- Job: ties the deck, which carries a welding set on its own guide blocks, to the robot's carriage plate in front of it.
- Datum: the front face of the deck's first cross tube, at its lower edge. The tube is 50 high, with outside corners of R6, and stands level with the plate's top.
- The plate has a tapped M12 hole 26 ahead of that face. A cable hatch begins 52 ahead of it.
- Load: 5 kN along the track, either way, when the carriage runs into its end buffers. The deck's weight doesn't pass through here.
- The deck must come off with a hex key from above.
- Dry hall, welding dust.
- 200 a year.

The part only has to pass 5 kN from a tube to a plate, so a flat piece of S235, laser-cut and welded to the tube, is enough. It is 44 long, which leaves 8 to the hatch, and 60 wide. The hole of 13.5 stands 26 from the tube, so the head of an M12 and its key come down clear of tube and weld.

Beside the hole 46.5 × 10 mm² remain, and 5 kN make under 11 MPa there. Strength therefore doesn't set the thickness. The tube's corner does: it is round up to 6 above the plate, and a tab 10 thick brings its upper edge onto the flat wall, where the fillet weld can sit.

The model, in FreeCAD:

```python
"""Deck tab. The origin lies on the hole's axis, at the underside; the tube's front face is at x = 26."""

import FreeCAD as App
import Part
from FreeCAD import Vector

TAB_L = 44
TAB_W = 60
TAB_T = 10
CLEAR = {3: 3.4, 4: 4.5, 5: 5.5, 6: 6.6, 8: 9, 10: 11, 12: 13.5, 16: 18}

tab = Part.makeBox(TAB_L, TAB_W, TAB_T, Vector(-18, -TAB_W / 2, 0))
hole = Part.makeCylinder(CLEAR[12] / 2, TAB_T + 2, Vector(0, 0, -1))
tab = tab.cut(hole)

result = tab
Part.show(result)
```
